A round wiping cloth has to stay on its carrier ring without a cord, clip or tool. This piece is sewn to the cloth's upper edge and does that.

Heights are from the glass. The cloth ends at 7.5 mm as an upright wall between radius 70 and 74. The ring's outer rim stands between radius 69 and 71.5, up to 10.2 mm; inside it is a trough with ribs up to 7.3 mm. The wheel that drives the ring is 53 mm in radius and turns with it, and the hem must not get caught between the two. The robot's fixed underside is at 18 mm. The user stretches the cloth on and off by hand, and washes it often. One for each cloth, 100,000 a year.

The hem must open wide enough to pass a 143 mm ring and then close behind its rim. Elastic knit does it with no further part: the opening is 110 mm across, so it stretches by about 1.3 times to go on.

From the seam it continues the cloth's wall, turns over the rim, and drops into the ring's trough between radius 55 and 59. The inner edge ends at 7.5 mm, just above the ribs. Being tucked down behind the rim, it resists sliding outward when the pad turns.

Its inner edge stays 2 mm clear of the wheel, so it isn't trapped when the ring is snapped on. The top lies at 15 mm, which leaves 3 mm under the robot's body. The knit is 4 mm thick, to match the cloth at the seam. It is stretched over a ring-shaped form, heat-set there so that it doesn't spring back flat, and trimmed inside and outside.

CAD program (build123d, mm):

```python
"""Cloth hem. Elastic knit, sewn to the cloth; it holds it on the ring."""

import math
from build123d import *

DRAFT = 1


def slope(angle):
    return math.tan(math.radians(angle))


PAD_R, PAD_H, CLOTH_T, CLOTH_EDGE = 74, 15, 4, 7
HEM_R = 55
HEM_Z = 7.5


def turned(*points):
    """A solid of revolution about z from (r, z) corners."""
    with BuildPart() as solid:
        with BuildSketch(Plane.XZ):
            Polygon(*points, align=None)
        revolve(axis=Axis.Z)
    return solid.part


def hoop(inner, outer, root, tip, draft=DRAFT):
    """A round wall along z with these radii at its tip."""
    grow = abs(tip - root) * slope(draft)
    return turned((inner - grow, root), (outer + grow, root), (outer, tip), (inner, tip))


def hem_form(inset):
    """The hem, from the seam over the ring's rim and down again."""
    with BuildPart() as form:
        add(hoop(HEM_R + inset, PAD_R - inset, HEM_Z, PAD_H - inset, 0))
        fillet(form.edges().filter_by(GeomType.CIRCLE).group_by(Axis.Z)[-1], CLOTH_EDGE - inset)
    return form.part


with BuildPart() as hem:
    add(hem_form(0))
    add(hem_form(CLOTH_T), mode=Mode.SUBTRACT)

result = hem.part
```
